Please design the carrying shell of a slide-in server power supply: top, side walls and cord-end panel. A separate lid closes the underside and, with a grille, the far end. The bay is 55 × 40.75 mm, 220 deep. Origin: cord end, centreline, underside; mm.

- Board: three M3 standoffs, 5.2 below the top, at (62.5, −4), (208.5, −21.7), (213.5, 22.1).
- Fan 40 × 40 × 28: from x 26.2, axis y −2.8, z 20.1; holes 32 apart.
- Panel (y, z): snap-in inlet 20 × 27.5 at (12.7, 18); lamp Ø4 at (3, 35.7); M3 handle screws at (−3.7, 5.5) and (−3.7, 35.5), pulled with 150 N; exhaust air.
- Latch spring in the +y wall: rivets at x 35 and 40, z 34.5; tooth at x 5–13, z 27–33; lever through the panel at y 16–22, z 37, swinging 2.6 inward.
- Earth stud M3 at (15, −19.5).
- Past x 220: contacts 9 long, to be shielded; their socket reaches z 39.25.

60,000 a year.

Everything hangs from this shell, so it is one folded sheet: galvanised steel DX51D, 0.8 mm, from a progressive die at 60,000 a year. Outside it is 54.5 × 40.25 mm, which leaves 0.5 mm play in the bay.

The 40 mm fan is higher than the space between two sheets, so the top has a window. Its ends fold down as lips 28.4 mm apart, one with tapped collars and one with clear holes, so that two long screws clamp the fan.

The panel folds down from the top. Its ears lie against the walls for rivets and pass on the handle's pull. Ten 7 mm vents let the air out, and the edge of the lever's opening stops the latch after 2.6 mm.

Below the seams the walls step in by one thickness, so the lid lies flush over them. The top runs on as a 10 mm guard, 1 mm past the contacts and 0.2 mm above the socket. Screw and rivet seats in the outer faces are countersunk, and the standoffs are pressed in flush, so that the shell slides freely.

The model, in FreeCAD:

```python
"""Chassis."""

import FreeCAD as App
import Part
from FreeCAD import Vector
from math import cos, radians, tan

LENGTH, WIDTH, HEIGHT = 220, 54.5, 40.25
T, R = 0.8, 0.8                                 # sheet, inside radius
SIDE, BEND = WIDTH / 2, R + T
INNER, UNDER = SIDE - T, HEIGHT - T
RELIEF, RELIEF_DEPTH = 1.2, 2.3
JOGGLE = 30
NEAR_SEAM, SEAM_GROOVE, LIP, SEAM_GAP = 10, 2.2, 7, 0.4
FAR_SEAM, FAR_FRONT = 27, (22, 12)              # the far seam's screws pass under a plug that hangs from the board to z 25.45
EAR, EAR_Z, FAR_EAR_TOP, EAR_PLAY, LIP_END = 9.5, (4, 37), 26.5, 0.05, 212
END_HALF = INNER - EAR_PLAY - BEND              # flat half width of the end panel and the grille
GUARD, GUARD_WIDTH, GUARD_RADIUS = 10, 52.6, 2.5
PANEL_FOLD_END, PANEL_NOTCH = 7, 2.8
VENT, VENT_PITCH, VENT_CORNER = 7, 8.3, (-19.7, 8)
VENTS = [(VENT_CORNER[0] + i * VENT_PITCH, VENT_CORNER[1] + j * VENT_PITCH) for i in range(3) for j in range(4) if i < 2 or j in (1, 2)]
NEAR, FAR, UP = Vector(0, 1, 0), Vector(0, -1, 0), Vector(0, 0, 1)
DOWN, BACK, FRONT = Vector(0, 0, -1), Vector(1, 0, 0), Vector(-1, 0, 0)
PLANES = {"XY": App.Rotation(), "YZ": App.Rotation(Vector(1, 1, 1), 120), "ZX": App.Rotation(Vector(1, 1, 1), 240)}
M3, SCREW_HOLE, SCREW_HEAD, COLLAR = 3, 3.4, 4.6, 0.9
RIVET_HOLE = 2.6
RIVET_HEAD = 3.6
COVER_SCREWS = [((99.5, -SIDE, 6.2), NEAR), ((208.5, -SIDE, 6.2), NEAR),
                ((44, SIDE, 23.3), FAR), ((208.5, SIDE, 23.3), FAR), ((6, -4.5, 0), UP)]
PANEL_SCREW = ((6, SIDE, 7), FAR)
GRILLE_SCREW = ((215.3, -SIDE, 27.5), NEAR)
PANEL_RIVETS = [((5.5, -SIDE, 33.5), NEAR), ((5.5, -SIDE, 18), NEAR), ((5.5, SIDE, 18), FAR)]
STANDOFFS = [(62.5, -4), (208.5, -21.7), (213.5, 22.1)]
STANDOFF_D = 4.2
STANDOFF_HEAD = 5.3
EARTH_STUD = (15, -19.5)
STUD_HEAD = 4.1
FAN = 40
FAN_DEPTH = 28
FAN_PITCH = 32
FAN_X, FAN_Y, FAN_Z, FAN_PLAY = 26.2, -2.8, 20.1, 0.2
FAN_LIP, FAN_LIP_R, FAN_EAR, FAN_SCREW_HOLE = 3, 0.8 * T, 7.5, 3.2
FAN_SEAT = FAN_DEPTH + 2 * FAN_PLAY
FAN_SCREWS = [(FAN_Y + s * FAN_PITCH / 2, FAN_Z + FAN_PITCH / 2) for s in (-1, 1)]
HANDLE_SPAN = 30
HANDLE_Y = -3.7
HANDLE_Z = 20.5
HANDLE_HOLE = 3.2
HANDLE_LEGS = [(HANDLE_Y, HANDLE_Z + s * HANDLE_SPAN / 2) for s in (-1, 1)]
INLET_AT = (12.7, 18)
INLET_CUTOUT = (20, 27.5)
LAMP_AT = (3, 35.7)
LAMP_D = 4
LEAF_T = 0.8
LEAF_Z = (30.5, 38.5)
LATCH_RIVETS = [((x, SIDE, sum(LEAF_Z) / 2), FAR) for x in (35, 40)]
TOOTH_X = 5.1
TOOTH_LENGTH = 7.5
TOOTH_WINDOW = (27.1, 33)
LEVER_Y = (15.8, 22.2)
LATCH_ROOT, LATCH_SWING, LATCH_SILL, STOP_TOP = 27, 5.5, 36, 37.8   # 6.5 N at the lever's outer end sink the tooth flush, the stop is 0.4 further
LEAF_Y = INNER - LEAF_T / 2
LATCH_STOP = LEAF_Y - (LEAF_Y - LEVER_Y[0]) / cos(radians(LATCH_SWING)) - LATCH_ROOT * tan(radians(LATCH_SWING))


def span(x, y, z):
    """A block between three pairs of coordinates."""
    size = [abs(b - a) for a, b in (x, y, z)]
    return Part.makeBox(*size, Vector(min(x), min(y), min(z)))


def edges_along(body, way):
    return [e for e in body.Edges if abs(e.tangentAt(e.FirstParameter).dot(way)) > 0.99]


def folded(plane, start, end, points, thick=T, radius=R):
    """Sheet bent along a middle line, between two offsets of a plane."""
    points = [Vector(*p, start) for p in points]
    ways = [(b - a).normalize() for a, b in zip(points, points[1:])]
    line, centres = [(points[0], ways[0])], []
    for p, a, b in zip(points[1:], ways, ways[1:]):
        half = a.getAngle(b) / 2
        setback = (radius + thick / 2) * tan(half)
        line += [(p - a * setback, a), (p + b * setback, b)]
        centres.append(p + (b - a).normalize() * ((radius + thick / 2) / cos(half)))
    line.append((points[-1], ways[-1]))

    # Out along one face of the sheet, back along the other
    edges, ends = [], []
    for side in (1, -1):
        face = [p + way.cross(UP) * (side * thick / 2) for p, way in line][::side]
        edges += [Part.makeLine(a, b) for a, b in zip(face[::2], face[1::2])]
        for centre, bend_start, bend_end in zip(centres[::side], face[1::2], face[2::2]):
            outward = (bend_start + bend_end - centre * 2).normalize()
            middle = centre + outward * (bend_start - centre).Length
            edges.append(Part.Arc(bend_start, middle, bend_end).toShape())
        ends += [face[0], face[-1]]
    edges += [Part.makeLine(ends[1], ends[2]), Part.makeLine(ends[3], ends[0])]

    outline = Part.Wire(Part.sortEdges(edges)[0])
    sheet = Part.Face(outline).extrude(Vector(0, 0, end - start))
    sheet.Placement = App.Placement(Vector(), PLANES[plane])
    return sheet


def pin(at, way, d, length, depth=0):
    """A cylinder into the part from a place on a face, or so deep behind it."""
    return Part.makeCylinder(d / 2, length, Vector(*at) + way * depth, way)


def opening(at, size, radius):
    """A block with rounded corners, to cut a window in the end panel."""
    (y, z), (width, height) = at, size
    block = span((0, T), (y - width / 2, y + width / 2), (z - height / 2, z + height / 2))
    return block.makeFillet(radius, edges_along(block, BACK))


def countersinks(body, places, hole, head):
    for at, way in places:
        body = body.cut(pin(at, way, hole, T))
        body = body.cut(Part.makeCone(head / 2, 0, head / 2, Vector(*at), way))
    return body


def holes(body, places, d, depth=0, through=T):
    for at, way in places:
        body = body.cut(pin(at, way, d, through, depth))
    return body


def tapped_collars(body, places, depth=T):
    for at, way in places:
        body = body.fuse(pin(at, way, M3 + T, T + COLLAR, depth))
    return holes(body, places, M3, depth, T + COLLAR)


def joggled_lip(side, seam, start):
    """The wall steps in by one thickness, so that the cover lies flush over it."""
    y, knee = side * (SIDE - T / 2), seam + SEAM_GROOVE - SEAM_GAP
    return folded("YZ", start, LIP_END, [(y, knee + 1), (y, knee), (y - side * T, knee - T / tan(radians(JOGGLE))), (y - side * T, seam - LIP)])


wall, top, ear, window = SIDE - T / 2, HEIGHT - T / 2, INNER - EAR_PLAY - T / 2, FAN / 2 + FAN_PLAY
chassis = (
    folded("YZ", 0, LENGTH, [(-wall, NEAR_SEAM + SEAM_GROOVE), (-wall, top), (wall, top), (wall, FAR_SEAM + SEAM_GROOVE)])
    .fuse(span((0, FAR_FRONT[0]), (INNER, SIDE), (FAR_FRONT[1], FAR_SEAM + SEAM_GROOVE)))
    .fuse(joggled_lip(-1, NEAR_SEAM, EAR + SEAM_GAP))
    .fuse(joggled_lip(1, FAR_SEAM, FAR_FRONT[0] + RELIEF))
    .cut(span((FAR_FRONT[0], FAR_FRONT[0] + RELIEF), (INNER, SIDE), (FAR_SEAM, FAR_SEAM + SEAM_GROOVE + T / 2)))
)

# shields the card edge
guard = span((LENGTH + RELIEF, LENGTH + GUARD), (-GUARD_WIDTH / 2, GUARD_WIDTH / 2), (UNDER, HEIGHT))
guard = guard.makeFillet(GUARD_RADIUS, [e for e in edges_along(guard, UP) if e.CenterOfMass.x > LENGTH + GUARD / 2])
guard = guard.fuse(span((LENGTH, LENGTH + RELIEF), (BEND - SIDE, SIDE - BEND), (UNDER, HEIGHT)))
chassis = chassis.fuse(guard)

# End panel, folded down from the top, with a foot and two ears
chassis = (
    chassis
    .cut(span((0, RELIEF_DEPTH), (BEND - SIDE, PANEL_FOLD_END + PANEL_NOTCH), (UNDER, HEIGHT)))
    .fuse(folded("ZX", BEND + RELIEF - SIDE, PANEL_FOLD_END, [(top, RELIEF_DEPTH), (top, T / 2), (LATCH_SILL, T / 2)]))
    .fuse(folded("ZX", -END_HALF, END_HALF, [(LATCH_SILL, T / 2), (1.5 * T, T / 2), (1.5 * T, EAR)]))
    .fuse(span((0, T), (0, LATCH_STOP), (LATCH_SILL, STOP_TOP)))
    .fuse(folded("XY", *EAR_Z, [(T / 2, 0), (T / 2, -ear), (EAR, -ear)]))
    .fuse(folded("XY", EAR_Z[0], FAR_EAR_TOP, [(T / 2, 0), (T / 2, ear), (EAR, ear)]))
    .cut([opening(at, (VENT, VENT), T) for at in VENTS])
    .cut(opening(INLET_AT, INLET_CUTOUT, T / 2))
)
chassis = holes(chassis, [((0, *p), BACK) for p in HANDLE_LEGS], HANDLE_HOLE)
chassis = holes(chassis, [((0, *LAMP_AT), BACK)], LAMP_D)

# Fan window, its two ends folded in as lips
chassis = chassis.cut(span((FAN_X - RELIEF_DEPTH, FAN_X + FAN_SEAT + RELIEF_DEPTH), (FAN_Y - window, FAN_Y + window), (UNDER, HEIGHT)))
for x, way in ((FAN_X, -1), (FAN_X + FAN_SEAT, 1)):
    lip = [(top, x + way * RELIEF_DEPTH), (top, x + way * T / 2), (HEIGHT - FAN_EAR, x + way * T / 2)]
    chassis = (
        chassis
        .fuse(folded("ZX", FAN_Y - window + T, FAN_Y + window - T, lip, T, FAN_LIP_R))
        .cut(span((x, x + way * T), (FAN_Y - window + FAN_EAR, FAN_Y + window - FAN_EAR), (FAN_Z, HEIGHT - FAN_LIP)))
    )
chassis = tapped_collars(chassis, [((FAN_X, y, z), FRONT) for y, z in FAN_SCREWS], 0)
chassis = holes(chassis, [((FAN_X + FAN_SEAT, y, z), BACK) for y, z in FAN_SCREWS], FAN_SCREW_HOLE)

chassis = chassis.cut(span((TOOTH_X - T, TOOTH_X + TOOTH_LENGTH + T), (INNER, SIDE), TOOTH_WINDOW))
chassis = tapped_collars(chassis, COVER_SCREWS)
chassis = tapped_collars(chassis, [PANEL_SCREW], T + EAR_PLAY)
chassis = countersinks(chassis, [GRILLE_SCREW], SCREW_HOLE, SCREW_HEAD)
chassis = countersinks(chassis, PANEL_RIVETS + LATCH_RIVETS, RIVET_HOLE, RIVET_HEAD)
chassis = holes(chassis, PANEL_RIVETS, RIVET_HOLE, T + EAR_PLAY)
chassis = countersinks(chassis, [((*p, HEIGHT), DOWN) for p in STANDOFFS], STANDOFF_D, STANDOFF_HEAD)
chassis = countersinks(chassis, [((*EARTH_STUD, HEIGHT), DOWN)], M3, STUD_HEAD)

result = chassis.removeSplitter()
Part.show(result)
```
